Close the front end of a linear module and hold the free end of its ball screw. The screw's axis is the datum.

The beam is a channel 90 wide, from 19 below the axis to 23 above. Its end has M4 threads at x ±40, y ±14, and two 4 mm pins at x ±40, y 0, which stand out 6 mm; their distance scatters slightly. The screw ends 9.4 mm beyond the beam in a 608 bearing (22 x 7) that starts level with the beam's end and must be free to slide. A rubber end cover, 22 x 3.5 with a floor of 1.5, shuts the bore. Two rubber buffers with M4 x 6 studs stand on the inner side at x ±26.5, y -9. A thin cover strip is held on the outside by M3 screws at x ±13.5, y -14.5.

If control fails, the drive pushes the carriage onto the buffers with 640 N. 40 a year.

The bearing and its cover set the thickness. The screw ends at 9.4 and the cover's floor needs 1.5, so 12 mm holds both and the front stays flat. The plate is milled from 6061, 90 x 42 like the beam, with its front edges chamfered 0.5.

The bearing's seat is bored 22 right through, with a lead-in at the front, so the bearing can slide as the screw grows.

Of the two pins, one enters a reamed hole. The other enters a slot 4.02 wide and 1 longer, which points at the first: it fixes the angle and takes up the scatter.

Four M4 screws hold the 640 N. The buffers lie 9 below the axis, so the lower two take most: 640 x 23 / 28 / 2 = 263 N each, or 30 N/mm². Their heads lie 0.5 below the face, with 7.5 of metal under them. The buffers' threads are blind from the inside, and the strip's M3 threads are blind from the front. Two small pits of 2.6 mark the face. It is anodised.

The part in FreeCAD (millimetres):

```python
"""Y end plate."""

import FreeCAD as App
import Part
from FreeCAD import Vector
import math

BOTH = (-1, 1)
LEAD_IN = 0.5  # chamfer at the mouth of a seat
DOWEL_ROOM = 0.5  # beyond a dowel's end, in a blind hole or slot
DOWEL_SLOT, DOWEL_SLOT_PLAY = 1, 0.02  # of two dowels far apart, the second lies in a slot: so much longer than wide, and so much wider than the pin

PITCH = {3: 0.5, 4: 0.7}
CORE = {3: 2.5, 4: 3.3}
CLEARANCE = {4: 4.5}
COUNTERBORE = {4: 7.6}

half, top, bottom = 45, 23, -19
wall, far_plate = 10, 12
bolt, bolt_y = 4, (14, -14)
buffer = (26.5, -9)
BUFFER_STUD = 6
BAND_T = 0.5
FLOATING_BEARING = (8, 22, 7)  # ISO 15: 608
END_PLATE_PITS, END_PLATE_SCREW_XY = (16.5, 2), (13.5, -14.5)


def rod(d, z0, z1, at):
    return [Part.makeCylinder(d / 2, abs(z1 - z0), Vector(x, y, min(z0, z1))) for x, y in at]


def turned(*points):
    """Revolves an outline of (diameter, z) about z."""
    outline = [Vector(d / 2, 0, z) for d, z in points]
    face = Part.Face(Part.makePolygon(outline + outline[:1]))
    return face.revolve(Vector(0, 0, 0), Vector(0, 0, 1), 360)


def seat(d, mouth, floor):
    """A bore on z with a lead-in at its mouth."""
    inward = math.copysign(LEAD_IN, floor - mouth)
    return turned((0, mouth), (d + 2 * LEAD_IN, mouth), (d, mouth + inward), (d, floor), (0, floor))


def tapped_holes(d, length, mouth, inward, at):
    """Blind threads, with the tap drill's run-out; inward is 1 for up and -1 for down."""
    pitch = PITCH[d]
    return (rod(d, mouth, mouth + inward * (length + 1.5 * pitch), at)
            + rod(CORE[d], mouth, mouth + inward * (length + 3.5 * pitch), at))


def slot(length, width, depth, x, y):
    """A slot along x, down from z = 0; length is between the centres of its ends."""
    a, r = length / 2, width / 2
    p1, p2 = Vector(x - a, y - r, 0), Vector(x + a, y - r, 0)
    p3, p4 = Vector(x + a, y + r, 0), Vector(x - a, y + r, 0)
    wire = Part.Wire([
        Part.LineSegment(p1, p2).toShape(),
        Part.Arc(p2, Vector(x + a + r, y, 0), p3).toShape(),
        Part.LineSegment(p3, p4).toShape(),
        Part.Arc(p4, Vector(x - a - r, y, 0), p1).toShape(),
    ])
    return Part.Face(wire).extrude(Vector(0, 0, -depth))


def end_plate():
    """Drawn on its inner face."""
    blank = Part.makeBox(2 * half, top - bottom, far_plate, Vector(-half, bottom, -far_plate))
    blank = blank.makeChamfer(LEAD_IN, [e for e in blank.Edges if e.CenterOfMass.z < -far_plate + 0.01])
    cuts = [seat(FLOATING_BEARING[1], -far_plate, 0)]

    bolt_x = half - wall / 2
    bolts = [(s * bolt_x, y) for s in BOTH for y in bolt_y]
    bolt_seat = -far_plate + bolt + 0.5
    cuts += rod(CLEARANCE[bolt], bolt_seat, 1, bolts)
    cuts += rod(COUNTERBORE[bolt], bolt_seat, -far_plate - 1, bolts)

    # a reamed hole, with the drill's run-out, and a slot that points at it
    dowel_d, dowel_length = 4, 12
    dowel_y = sum(bolt_y) / 2
    depth = dowel_length / 2 + DOWEL_ROOM
    cuts += rod(dowel_d, -depth, 0, [(-bolt_x, dowel_y)])
    cuts += rod(dowel_d - 0.2, -depth - 1, 0, [(-bolt_x, dowel_y)])
    cuts.append(slot(DOWEL_SLOT, dowel_d + DOWEL_SLOT_PLAY, depth, bolt_x, dowel_y))

    cuts += tapped_holes(4, BUFFER_STUD, 0, -1, [(s * buffer[0], buffer[1]) for s in BOTH])
    return blank.cut(cuts)


def make_y_end_plate():
    plate = end_plate()
    cuts = rod(2.6, -far_plate, 4 - far_plate, [(s * END_PLATE_PITS[0], END_PLATE_PITS[1]) for s in BOTH])
    cuts += tapped_holes(3, 6, -far_plate - BAND_T, 1, [(s * END_PLATE_SCREW_XY[0], END_PLATE_SCREW_XY[1]) for s in BOTH])
    return plate.cut(cuts).removeSplitter()


result = make_y_end_plate()
Part.show(result)
```
